Lead engineer's note on the forearm of a 12 kg robot arm. It joins an elbow casting to the first wrist joint on one straight line.

- Elbow end: a bore Ø80 H7, 25 mm deep. Sixteen M3 screws enter radially 20.5 mm from its bottom.
- Wrist end: a bore Ø80 H7, 9 mm deep. Sixteen M3 screws enter 4.5 mm from its bottom.
- The two bottoms face each other, 450.5 mm apart. Each has a 2.5 mm pin at 36.5 mm radius, midway between two screws and standing out 3.5 mm, the two in line.
- Both collars are Ø93 outside with their cover bands. A 1.5 mm sponge cord sits in the corner of each bore.

Wires with plugs up to 10 mm wide run through. Bending at the elbow end is 140 N m in work and up to 700 N m in an emergency stop; the wrist end sees less than 150 N m. The elbow and this link may be replaced as a pair. Volume is 1,000 a year, in coolant mist.

Both collars are Ø93, so a straight Ø93 tube follows without a flare. It is cast in A356 round a core, with a 4 mm wall, and turned at the ends.

The ends differ because their loads do. The wrist spigot is 9.5 mm long and held by its screws. The elbow spigot is 25.5 mm long, fills the deep bore and is bonded as well as screwed; 0.02 mm a side is left for the adhesive. The bond fills the play in the bore, so that the bending is spread over its whole length instead of pressing on its edges and the small screws. The price is that the two parts no longer separate, which the note allows.

At both ends the bore closes to Ø66. That leaves a 7 mm wall, more than two diameters of thread for M3, and ample room for the plugs. Even with the screw holes taken out, 700 N m gives less than 35 MPa.

Chamfers of 1.8 mm at both ends leave room for the sponge cords.

The part in CadQuery (millimetres):

```python
"""Forearm. z runs from the elbow to the wrist: the bottom of the elbow's bore lies at z = -16, that of the wrist's at z = 434.5."""

import cadquery as cq

FOREARM = 571.5  # J3 to J4
WRIST_OFFSET = 115  # forearm to J5, and J5 to J6
PITCH = {2: 0.4, 3: 0.5, 4: 0.7, 5: 0.8, 6: 1, 8: 1.25}
BOND = 0.02  # a side, for retaining compound
SEAM_CHAMFER = 1.8
SEAM_SCREWS = 16
SEAM_GAP = 0.5  # between a collar's end and the next link
SCREW_SINK = 0.3  # of the seam screws, under the band

# J4, J5 and J6
mouth = 55.5
seam_r, collar, band = 46.5, 9, 1.2
spigot_r, way_r, seam_screw, seam_screw_length, seam_screw_z = 40, 33, 3, 12, 4.5
seam_play = 0.025  # a side, H7 on f7: a third of the screws' preload closes it, and the rest clamps 125 N m
dowel, dowel_length, dowel_r = 2.5, 8, 36.5

face = mouth + SEAM_GAP + collar  # origin to the output flange's face
port = WRIST_OFFSET - face  # origin to the port's seat
band_seat_r = seam_r - band

ELBOW_SEAT = 87  # J3 to the seat of the forearm's collar
FOREARM_ROOT = 16  # this seam takes J3's torque: the forearm's spigot is so much longer than a wrist's, and is bonded as well as screwed
FOREARM_LENGTH = FOREARM - ELBOW_SEAT - port
FOREARM_WALL = 4


def spigot_corners(root=0):
    """Corners (r, z) of an arm's end, from its bore to its shoulder; with a root the spigot is longer, and has room for its bond."""
    r, shoulder = spigot_r - (BOND if root else seam_play), collar + SEAM_GAP
    return [(way_r, -root), (r - SEAM_CHAMFER, -root), (r, SEAM_CHAMFER - root), (r, shoulder), (seam_r, shoulder)]


shoulder = collar + SEAM_GAP
inside = [(seam_r - FOREARM_WALL, shoulder + 16), (way_r, shoulder + 1)]
wrist_end = [(r, FOREARM_LENGTH - z) for r, z in inside + spigot_corners()]
arm = (
    cq.Workplane("XZ")
    .polyline(inside + spigot_corners(FOREARM_ROOT) + wrist_end[::-1])
    .close()
    .revolve(360, (0, 0, 0), (0, 1, 0))
)

# seam screws, drawn at the thread's diameter
lead = 0.4
depth = seam_screw_length + SCREW_SINK - (band_seat_r - spigot_r) + 1.5 * PITCH[seam_screw]
screw_hole = cq.Solid.makeCylinder(seam_screw / 2, depth + lead, cq.Vector(-depth, 0, 0), cq.Vector(1, 0, 0))
for z in (seam_screw_z, FOREARM_LENGTH - seam_screw_z):
    screw_holes = (
        cq.Workplane("XY", origin=(0, 0, z))
        .polarArray(spigot_r, 180 / SEAM_SCREWS, 360, SEAM_SCREWS)
        .eachpoint(lambda at: screw_hole.moved(at), useLocalCoordinates=True)
    )
    arm = arm.cut(screw_holes)

# seam dowels, reamed and countersunk
r, core, sink = dowel / 2, (dowel - 0.2) / 2, dowel + 0.6
drilled = dowel_length / 2 + 1
dowel_hole = (
    cq.Workplane("XZ")
    .polyline([
        (0, lead),
        (sink / 2 + lead, lead),
        (r, r - sink / 2),
        (r, -drilled),
        (core, -drilled),
        (0, -drilled - 0.6 * core),
    ])
    .close()
    .revolve(360, (0, 0, 0), (0, 1, 0))
)
arm = arm.cut(dowel_hole.rotate((0, 0, 0), (1, 0, 0), 180).translate((dowel_r, 0, -FOREARM_ROOT)))
arm = arm.cut(dowel_hole.translate((dowel_r, 0, FOREARM_LENGTH)))

result = arm
```
